One sliding carrier closes all three poles of a 690 V switch. Take x from the middle pole, y up from mid-height, z forward from the terminals' front face; poles are 36 mm apart. At each pole it holds two copper bridges, 33 x 10 x 3 mm, narrowed to 8 mm over the middle 16.4, either side of two 3.5 mm terminals centred at z -1.75, one from above and one from below, whose tips stand at y ±10. Open, their leading edges are at x +2 from the pole; closing takes them 14 mm left. A leaf spring 6 mm wide behind each bridge needs 4.55 mm of height and something to locate it.

Guides stand at y ±8.15 and z -17.95, and the housing's floor at z 9.3. Barriers about 16.5 mm right of each pole stop the opening; the carrier passes through them behind z -9.6. The last one's far face, at about x 55, stops any overrun on closing. Below, a screw column reaches up to y -28 as far as x 70. A 4 mm pin drives it, swinging from (86, -21) to (66, -21) about (76, -31). A 13.3 mm sleeve crosses at (90, 3.5). Contact drag is 60 N; a welded contact brings about 470 N from the hand. Arcs burn close by. Quantity: 40,000 a year.

It must insulate between poles beside an arc, so it is BMC, compression moulded, with cores meeting in the middle of the bridge pockets. The drive pin's window lies across the draw, so it takes a side core.

A 2.5 mm web parts each pair of bridges. The terminals are 3.5 mm thick, so they lift each bridge 0.5 mm off the web, and that lift is the wear allowance. A bridge enters by the wide part of its pocket and drops on to the web, where its notch holds it. A ridge 0.5 mm high across the roof keeps the leaf in.

The pin travels 20 mm and the slider only 14, so the pin works in a V-shaped window with 6 mm of lost motion. Its flanks lean 35 degrees for closing and 45 for opening. The spine sweeps below the sleeve into a deep tail, which takes the pull if a contact has welded.

On opening, only a pad at the root of each cage meets its barrier, in line with the slider's mass, so the tall cages aren't knocked.

The part in CadQuery (millimetres):

```python
"""Slider. Drawn open, and lying as it is moulded: its z is the brief's -y, its y the brief's z."""

import cadquery as cq
from math import cos, radians, sin, sqrt, tan

DRAFT = 0.6  # on the mouldings' deep walls
SLOPE = tan(radians(DRAFT))
PLAY = 0.3
DECK_PITCH = 62
FLOOR = 9.3
POLE_PITCH = 36
POLES = (-POLE_PITCH, 0, POLE_PITCH)
BARRIER, BARRIER_AT = 2.8, 17.8  # ribs to the right of each pole
BARRIERS = [c + BARRIER_AT for c in (-2 * POLE_PITCH, *POLES)]
BAY = BARRIERS[-1] + BARRIER / 2  # the drive's bay begins here
TERMINAL_T = 3.5
TONGUE_RIGHT = -5
CONTACT_Z = -TERMINAL_T / 2
STROKE, GAP, FLOAT, OVERRUN = 14, 7, 0.15, 0.9
BRIDGE_W = 10
BRIDGE_WAIST = 8
BRIDGE_T = 3
BRIDGE_X = TONGUE_RIGHT + GAP  # its leading edge
SLIDER_HALF, WEB, CAGE_W, SPINE_FRONT, SPINE_BACK = 8, 2.5, 17, -9.8, -17.8
CAGES = [c + BRIDGE_X + BRIDGE_W / 2 for c in POLES]
CLOSING_FLANK, OPENING_FLANK, TAIL_END, TAIL_LOW = 35, 45, 104, -27.6
SPINE_END, TAIL_HIGH, TAIL_R, WINDOW_TOP, WINDOW_R = 81.5, -4.5, 7, 4.7, 3.5
STOP_PAD, STOP_FRONT, CAGE_RELIEF = 0.15, -6, 0.4
LEAF_W = 6
LEAF_T = 0.5
LEAF_R = 2
LEAF_X = 3.75
RIDGE = 0.5
LEAF_FALL = 24
LEAF_LEG = 9
LEAF_MID = LEAF_R + LEAF_T / 2
LEAF_ROOM = LEAF_T + 2 * LEAF_MID * (1 - cos(radians(LEAF_FALL))) + LEAF_LEG * sin(radians(LEAF_FALL))
LINK_TRAVEL = 20
PIVOT = (76, -31)
LEVER_ARM, LEVER_REST = LINK_TRAVEL / sqrt(2), 45
TOGGLE = (PIVOT[0] + LEVER_ARM * cos(radians(LEVER_REST)), PIVOT[1] + LEVER_ARM * sin(radians(LEVER_REST)))
TOGGLE_PIN = 4


def slider_window():
    """The toggle pin has lost motion in this V. It meets a flank near dead centre, and drives the slider on as it swings down that flank."""
    room, rise = TOGGLE_PIN / 2 + 0.8, PIVOT[1] + LEVER_ARM - TOGGLE[1]

    def flank(x, way, lean):
        return [(x + way * (TOGGLE_PIN / 2 / cos(radians(lean)) + h * tan(radians(lean))), -TOGGLE[1] - h)
                for h in (-room, rise + WINDOW_TOP)]

    opening = flank(TOGGLE[0], 1, OPENING_FLANK)
    closing = flank(TOGGLE[0] - LINK_TRAVEL + STROKE, -1, CLOSING_FLANK)
    return (
        cq.Workplane("XZ")
        .polyline([*opening, *reversed(closing)])
        .close()
        .extrude(DECK_PITCH)
        .edges("|Y and >Z")
        .fillet(2.4)
        .edges("|Y and <Z")
        .fillet(WINDOW_R)
    )


# spine, with a cage for each pole
spine = [(CAGES[0] - CAGE_W / 2, SPINE_BACK), (TAIL_END, SPINE_BACK), (TAIL_END, SPINE_FRONT)]
for x in reversed(CAGES):  # on opening, only a pad at its root meets the barrier, in line with the slider's mass
    left, right, pad = x - CAGE_W / 2, x + CAGE_W / 2 - CAGE_RELIEF, x + CAGE_W / 2 + STOP_PAD
    spine += [
        (pad, SPINE_FRONT),
        (pad, STOP_FRONT),
        (right, STOP_FRONT),
        (right, FLOOR - FLOAT),
        (left, FLOOR - FLOAT),
        (left, SPINE_FRONT),
    ]
slider = (
    cq.Workplane("XY", origin=(0, 0, -SLIDER_HALF))
    .polyline(spine[:-1])  # the first cage is flush with the spine's end
    .close()
    .extrude(2 * SLIDER_HALF, taper=DRAFT)
    .mirror("XY")  # it narrows downwards
)

# tail
tail_start = BAY + STROKE + OVERRUN
tail = (
    cq.Workplane("XY", origin=((tail_start + TAIL_END) / 2, (SPINE_BACK + SPINE_FRONT) / 2, SLIDER_HALF))
    .rect(TAIL_END - tail_start, SPINE_FRONT - SPINE_BACK)
    .extrude(-TAIL_LOW - SLIDER_HALF, taper=DRAFT)
)
slider = slider.union(tail).cut(slider_window())

# the spine sweeps round the shaft into the tail, which holds the handle back if a contact has welded
lean = SLOPE * (SLIDER_HALF - TAIL_HIGH)
sweep = (
    cq.Workplane("XZ")
    .polyline([
        (SPINE_END - lean, -SLIDER_HALF),
        (TAIL_END, -SLIDER_HALF),
        (TAIL_END, -TAIL_HIGH),
        (SPINE_END, -TAIL_HIGH),
    ])
    .close()
    .extrude(-SPINE_BACK)
    .edges("|Y and >Z")
    .edges("<X")
    .fillet(TAIL_R)
)
slider = slider.cut(sweep)

# each bridge goes in by the wide part of its pocket and drops on to the web; the roof has a groove for the spring
wide_low, wide_high, roof = BRIDGE_T + PLAY, 2 * BRIDGE_T + 2 * PLAY, BRIDGE_T + LEAF_ROOM
groove_left, groove_right = LEAF_X - LEAF_W / 2 - 0.2, LEAF_X + LEAF_W / 2 + 0.2
pocket = (
    cq.Workplane("XY", origin=(BRIDGE_X, CONTACT_Z + WEB / 2, -SLIDER_HALF))
    .polyline([
        (-0.2, 0),
        (BRIDGE_WAIST + 0.2, 0),
        (BRIDGE_WAIST + 0.2, wide_low),
        (BRIDGE_W + PLAY, wide_low),
        (BRIDGE_W + PLAY, wide_high),
        (groove_right, wide_high),
        (groove_right, roof),
        (groove_left, roof),
        (groove_left, wide_high),
        (-0.2, wide_high),
    ])
    .close()
    .offset2D(SLOPE * SLIDER_HALF, "intersection")
    .extrude(SLIDER_HALF, taper=DRAFT)
    .mirror("XY", union=True)
    .mirror("XZ", (0, CONTACT_Z, 0), union=True)
)
for c in POLES:
    slider = slider.cut(pocket.translate((c, 0, 0)))

# a ridge across each groove keeps the spring in
for c in POLES:
    for s in (1, -1):
        roof = CONTACT_Z + s * (WEB / 2 + BRIDGE_T + LEAF_ROOM)
        ridge = (
            cq.Workplane("YZ", origin=(c + BRIDGE_X + LEAF_X, 0, 0))
            .polyline([(roof + s * 0.1, -2.2), (roof - s * RIDGE, 0), (roof + s * 0.1, 2.2)])
            .close()
            .extrude(LEAF_W / 2 + 0.5, both=True)
        )
        slider = slider.union(ridge)

result = slider
```
